- Job: the grip by which one person carries a 14 kg robotic mower, hanging nose down.
- Datum: centre of a finger pocket in the mower's flat underside; y toward the tail, z up.
- Pocket: 112 mm wide (x), 50 mm long (y), 38 mm deep. Four fingers must pass on the nose side of the grip and close over it.
- Fixing: four blind bosses flush with the underside at x ±66.5, y −1 and +31, with 3.3 mm holes, 15 mm deep.
- Load: 280 N toward the tail, the doubled weight in a jolt.
- Room: no more than 25 mm below the underside, to clear the grass.
- Environment: wet grass, dirt, 0 to 40 °C.
- Quantity: 20,000 a year.

Hung nose down, the mower bends the bar sideways, toward the tail, so the section needs its width in that direction. The bar is 20 mm wide and 18 mm deep, with its lower corners rounded to 7 mm for the hand. It sits at the tail end of the pocket and leaves a 30 mm gap for the fingers.

A solid bar would sink and cool slowly. This one is a channel with 3 mm walls, open toward the pocket, with six cross ribs. Over the 133 mm between screws, 280 N at the middle gives 9.3 N·m and about 14 N/mm², low for glass-filled polypropylene, which also shrugs off water.

The fingers close over the channel's open side, where a square rim would dig into them under 14 kg. Between the ears, the outer edge of the nose-side rim therefore has a 1.5 mm radius, half the wall. The ribs' ends stay 0.4 mm inside the rounded lower corners; ribs 0.5 mm longer at both ends would stand 0.1 mm proud of the grip.

Flat ears 3.5 mm thick spread the load over two screws at each end, 32 mm apart. The part is moulded in a plain two-part tool and fed at the middle of the bar, so that the glass fibres lie along it. Between the ears the parting line drops to the foot of the rim's radius, and must be free of flash there.

The model, in build123d:

```python
"""Carrying handle. A ribbed bar across the pocket under the tail; the mower hangs from it nose down.

The brief's datum, the pocket's centre in the underside, lies at x 0, y 67, z 70 here."""

import math
from build123d import *

WALL = 3
DRAFT = 1.5
TALL_DRAFT = 0.7
CLEAR = 4.6
CASE = 3.5  # thickness of the ears
FLOOR_REAR_Z = 70
HANDLE, HANDLE_Y, HANDLE_EAR, HANDLE_SCREWS = (124, 20, 18), 82, (18, 44), [(66.5, 66), (66.5, 98)]


def oblong(w, l, x=0, y=0):
    return [(x - w / 2, y - l / 2), (x + w / 2, y - l / 2), (x + w / 2, y + l / 2), (x - w / 2, y + l / 2)]


def lean(height, draft=DRAFT):
    return abs(height) * math.tan(math.radians(draft))


def plan(points, radius=0, z=0, grow=0):
    """A polygon with rounded corners at height z, grown outward by grow."""
    if sum(a[0] * b[1] - a[1] * b[0] for a, b in zip(points, points[1:] + points[:1])) < 0:
        points = points[::-1]
    spots, corners = [Vector(p[0], p[1], z) for p in points], []
    for k, p in enumerate(spots):
        a, b = (p - spots[k - 1]).normalized(), (spots[(k + 1) % len(spots)] - p).normalized()
        turn = math.atan2(a.cross(b).Z, a.dot(b))
        p += Vector(a.Y + b.Y, -a.X - b.X) * (grow / (1 + a.dot(b)))
        r = points[k][2] if len(points[k]) > 2 else radius
        r = r and max(r + grow * math.copysign(1, turn), 0.3)
        t = r * math.tan(abs(turn) / 2)
        corners.append([p - a * t, p + (b - a).normalized() * (r / math.cos(turn / 2) - r), p + b * t] if r else [p])
    edges = []
    for last, corner in zip(corners[-1:] + corners, corners):
        edges.append(Edge.make_line(last[-1], corner[0]))
        if len(corner) > 1:
            edges.append(Edge.make_three_point_arc(*corner))
    return Face(Wire(edges))


def prism(points, radius, z0, z1, grow=0, on=Plane.XY):
    return Solid.extrude(on * plan(points, radius, z0, grow), on.z_dir * (z1 - z0))


def drafted(points, radius, root, tip, grow=0, draft=DRAFT):
    """A block that has its size at root and narrows toward tip."""
    block = Solid.make_loft([plan(points, radius, root, grow).outer_wire(), plan(points, radius, tip, grow - lean(tip - root, draft)).outer_wire()], ruled=True)
    if radius or any(len(p) > 2 for p in points):
        return block
    return Solid(Shell([Face(f.outer_wire()) for f in block.faces()]))  # all its sides are planes


def ribs(lines, t, tip, root, draft=TALL_DRAFT):
    """Ribs from point to point, t thick at their tips."""
    out = []
    for a, b in lines:
        n = Vector(b[1] - a[1], a[0] - b[0]).normalized() * t / 2
        out.append(drafted([(p[0] + s * n.X, p[1] + s * n.Y) for p, s in ((a, 1), (b, 1), (b, -1), (a, -1))], 0, root, tip, lean(tip - root, draft), draft))
    return out


def pegs(places, d, tip, root, draft=DRAFT):
    """Round bosses or core pins, d across at their tips."""
    ends = [Plane((p[0], p[1], tip), x_dir=(1, 0, 0), z_dir=(0, 0, root - tip)) for p in places]
    return [Solid.make_cone(d / 2, d / 2 + lean(tip - root, draft), abs(root - tip), end) if draft else Solid.make_cylinder(d / 2, abs(root - tip), end) for end in ends]


def rods(places, d, z0, z1):
    return pegs(places, d, min(z0, z1), max(z0, z1), 0)


def put(*solids):
    add([s for item in solids for s in (item if isinstance(item, list) else [item])], clean=False)


def cut(*solids):
    add([s for item in solids for s in (item if isinstance(item, list) else [item])], clean=False, mode=Mode.SUBTRACT)


SIDE = Plane.YZ


def both(places):
    return [*places, *[(-p[0], *p[1:]) for p in places]]


(length, width, high), (ear_w, ear_l), top = HANDLE, HANDLE_EAR, FLOOR_REAR_Z
# The nose-side rim is rounded for the fingers; the ears fill its corner at both ends
section = [(HANDLE_Y - width / 2, top, 1.5), (HANDLE_Y - width / 2 + 0.6, top - high, 7), (HANDLE_Y + width / 2 - 0.6, top - high, 7), (HANDLE_Y + width / 2, top)]
hollow = [(y, z + 2 * WALL * (z == top), *r) for y, z, *r in section]
with BuildPart() as handle:
    put(prism(section, 0, -length, length, 0, SIDE) & drafted(oblong(length, 2 * width, 0, HANDLE_Y), 0, top, top - high - 1, 0, 12))
    put([drafted(oblong(ear_w + 4, ear_l, s * (HANDLE_SCREWS[0][0] - 2), HANDLE_Y), 5, top, top - CASE) for s in (1, -1)])
    cut(prism(hollow, 0, -length, length, -WALL, SIDE) & drafted(oblong(length, 2 * width, 0, HANDLE_Y), 0, top, top - high, -WALL, 12))
    put(ribs([((x, HANDLE_Y - width / 2 + 2.5), (x, HANDLE_Y + width / 2 - 2.5)) for x in range(-40, 41, 16)], 1.6, top - 1, top - high + 2.6))  # their ends stay inside the rounded corners
    cut(rods(both(HANDLE_SCREWS), CLEAR, top - CASE, top))

result = handle.part
```
